It joins a landing leg to the plastic floor of a drone. The leg leans outward by 22 degrees.

Datum: the point where the leg's axis meets the floor's underside.

1. Floor: flat, with four M4 threads at 15 mm across the machine and 19 mm fore and aft, to either side of the datum. Wells for other screws open in it from 25 mm fore and aft of the datum, and must stay uncovered.
2. Leg: round tube, 20 mm outside. Its end comes to 10 below the datum along its axis. It has a 4.5 mm cross hole, fore and aft, at 30.
3. Beside the leg, connectors reach up to 46 below the datum.
4. Load: a one-sided landing puts 245 N straight up into the leg's foot, 462 down the axis. That is 227 N along the leg and 92 N across it, or 42 N m at the floor.
5. Mud, washing, sun.

2,000 are needed a year.

The 42 N m decides the shape: a deep sleeve for the leg and a wide foot on the floor. One moulding in PA6-GF30 gives both at the odd angle, which would be costly to machine.

The mould opens along the leg's axis, so the sleeve comes out straight although the flange is tilted by 22 degrees. The sleeve ends 44 below the datum and grips the leg over 34 mm. Its bore is 20.1 at the leg's stop and opens by draft toward the mouth. Near the flange it is 26.7 outside, which gives 1,270 mm3 and 33 MPa.

The flange is 4 thick, with four 4.5 mm holes. Rows 30 apart turn the moment into about 700 N on each of two screws. A radius of 1.6 eases the corner between sleeve and flange. The cross bolt's hole runs fore and aft, on the neutral axis of this bending. Above the stop the bore stays open, so no thick lump is left.

The part in FreeCAD (millimetres):

```python
"""Leg socket. The origin is the datum; z runs up the leg's axis, so the floor lies tilted by 22 degrees."""

import math
import FreeCAD as App
import Part
from FreeCAD import Vector

M4_CLEAR = 4.5
DRAFT = 0.6
LEG_SPLAY = 22
LEG_D = 20
LEG_SEAT = 10
LEG_BOLT_DOWN = 30
FITTING_D = 26
FITTING_PLAY = 0.1
LEG_FLANGE, LEG_FLANGE_T, LEG_SCREWS, LEG_SOCKET_L, LEG_ROOT_R = (42, 48), 4, [(x, y) for x in (15, -15) for y in (19, -19)], 44, 1.6


def slope(height, angle=DRAFT):
    return height * math.tan(math.radians(angle))


def panel(x0, x1, y0, y1, z, radius):
    """The wire of a rectangle with round corners."""
    centres = [(x1 - radius, y1 - radius), (x0 + radius, y1 - radius), (x0 + radius, y0 + radius), (x1 - radius, y0 + radius)]
    arcs = [Part.makeCircle(radius, Vector(x, y, z), Vector(0, 0, 1), 90 * i, 90 * i + 90) for i, (x, y) in enumerate(centres)]
    edges = []
    for arc, following in zip(arcs, arcs[1:] + arcs[:1]):
        edges += [arc, Part.makeLine(arc.Vertexes[-1].Point, following.Vertexes[0].Point)]
    return Part.Wire(edges)


def about_z(points):
    """A profile of (radius, z), revolved about z."""
    corners = [Vector(r, 0, z) for r, z in points]
    face = Part.Face(Part.makePolygon(corners + corners[:1]))
    return face.revolve(Vector(0, 0, 0), Vector(0, 0, 1), 360)


machined = True

level = App.Placement(Vector(0, 0, 0), App.Rotation(Vector(0, 1, 0), LEG_SPLAY)).toMatrix()
bore, depth = (LEG_D + FITTING_PLAY) / 2, LEG_SOCKET_L - LEG_SEAT

x0, x1, y1 = -LEG_FLANGE[0] / 2 - 1, LEG_FLANGE[0] / 2, LEG_FLANGE[1] / 2 + 0.3
inset = slope(32, 1)
flange = Part.makeLoft([
    panel(x0, x1, -y1, y1, 15, 4),
    panel(x0 + inset, x1 - inset, -y1 + inset, y1 - inset, 15 - 32, 4 - inset),
], True, True)
flange = flange.common(Part.makeBox(80, 80, LEG_FLANGE_T, Vector(-40, -40, -LEG_FLANGE_T)).transformed(level))

part = Part.makeCone(FITTING_D / 2, FITTING_D / 2 + slope(LEG_SOCKET_L + 8), LEG_SOCKET_L + 8, Vector(0, 0, -LEG_SOCKET_L))
part = part.common(Part.makeBox(80, 80, 80, Vector(-40, -40, -80)).transformed(level))
part = part.fuse(flange).removeSplitter()

# The inside corner where the socket meets the flange
root = [e for e in part.Edges if all(v.Z > -LEG_SOCKET_L / 2 and math.hypot(v.X, v.Y) < LEG_D for v in e.Vertexes)]
part = part.makeFillet(LEG_ROOT_R, root)

part = part.cut(about_z([(0, -LEG_SOCKET_L), (bore + slope(depth), -LEG_SOCKET_L), (bore, -LEG_SEAT), (bore - 1.2, -LEG_SEAT), (bore - 0.8, 10), (0, 10)]))
if machined:
    for x, y in LEG_SCREWS:
        part = part.cut(Part.makeCylinder(M4_CLEAR / 2, 12, Vector(x, y, -6)).transformed(level))
    part = part.cut(Part.makeCylinder(M4_CLEAR / 2, 40, Vector(0, -20, -LEG_BOLT_DOWN), Vector(0, 1, 0)))

result = part
Part.show(result)
```
